The back of a rover's front wheel drive is an open ring, and it needs a lid. The ring is 62 mm across with a 46 mm bore. Take its face as zero. The motor's plug ends 16 mm inside the ring, and its lead, 4.5 mm thick, has to come out sideways along the suspension tube, held in a rubber grommet.

Four M4 x 45 socket screws on a 53 mm circle hold everything together. They go in from your side, pass 32 mm of ring and need 9 mm of thread in the housing beyond. When the suspension swings up, the drive passes the body's wall, which is only 15 mm from the ring's face. Expect dust, showers and cameras. Four a year.

Room beside the body decides the height. The lead needs 4.5 mm with 1 mm to each side, and a 1.5 mm floor closes the back: 8 mm in all, which leaves 7 mm to the body's wall.

The screws fix another size. Of their 45 mm, 32 lie in the ring and 9 in the thread, so 4 mm of cap remains under each head. The other 4 mm is a 7.5 mm counterbore that hides the head. The counterbores reach 30.25 mm from the axis. A 1 mm chamfer round the back would start at 30 mm, and each would cut a sharp nick in the rim. So that chamfer is 0.5 mm: it starts at 30.5 mm and clears them by 0.25 mm.

The cap is turned from 6061 at 62 mm, with a 2 mm spigot to centre it in the ring and a 43 mm hollow where the lead can curve. A notch 7 mm wide, milled from the hollow to the rim, takes the grommet, and the ring's face shuts it when the screws are tight. It is painted because it is seen, but the spigot and the face round it are masked: the spigot has only 0.02 mm to each side in the bore, too little for paint.

The cap meets the ring metal to metal, and the four screw holes lead into that joint, so dry it would let showers in. It goes on with a 1 mm bead of neutral-cure silicone round the ring's face, outside the screw holes and across the grommet, and a dab under each screw head. Between the holes and the rim's chamfer the face is 1.75 mm wide, enough for the bead. Whoever takes the cap off scrapes the old silicone away and lays a new bead.

The part in CadQuery (millimetres):

```python
"""Front drive cap. It is bedded in silicone on the ring's face, and so are its screw heads."""

import cadquery as cq

EDGE = 0.5  # lead-in chamfer
SLIP = 0.04  # taken off a spigot or spacer that slides into a bore
CLEAR = {3: 3.4, 4: 4.5, 5: 5.5, 6: 6.6, 8: 9}
MOUNT_D = 62
MOUNT_BORE = 46
DRIVE_CIRCLE, CAP_FLOOR, CAP_SPIGOT, CAP_ROOM, CAP_SINK_D, CAP_GRIP, CAP_NOTCH = 53, 1.5, 2, 43, 7.5, 4, 7
CAP_T = {"front": 8, "bogie": 18}

t = CAP_T["front"]

spigot = (MOUNT_BORE - SLIP) / 2

# A 1 mm chamfer round the back would run into the counterbores
cap = (
    cq.Workplane("XY", origin=(0, 0, -t))
    .circle(MOUNT_D / 2)
    .extrude(t)
    .edges("%CIRCLE")
    .chamfer(EDGE)
)
cap = cap.union(
    cq.Workplane("XY")
    .circle(spigot)
    .extrude(CAP_SPIGOT)
    .faces(">Z")
    .edges()
    .chamfer(EDGE)
)
cap = cap.cut(
    cq.Workplane("XY", origin=(0, 0, CAP_FLOOR - t))
    .circle(CAP_ROOM / 2)
    .extrude(t - CAP_FLOOR + CAP_SPIGOT)
)

cap = (
    cap.faces("<Z")
    .workplane(origin=(0, 0, -t))
    .polarArray(DRIVE_CIRCLE / 2, 45, 360, 4)
    .cboreHole(CLEAR[4], CAP_SINK_D, t - CAP_GRIP)
)

notch = (
    cq.Workplane("XY", origin=(0, 0, CAP_FLOOR - t))
    .box(MOUNT_D, CAP_NOTCH, t + CAP_SPIGOT, centered=(False, True, False))
)

result = cap.cut(notch)
```
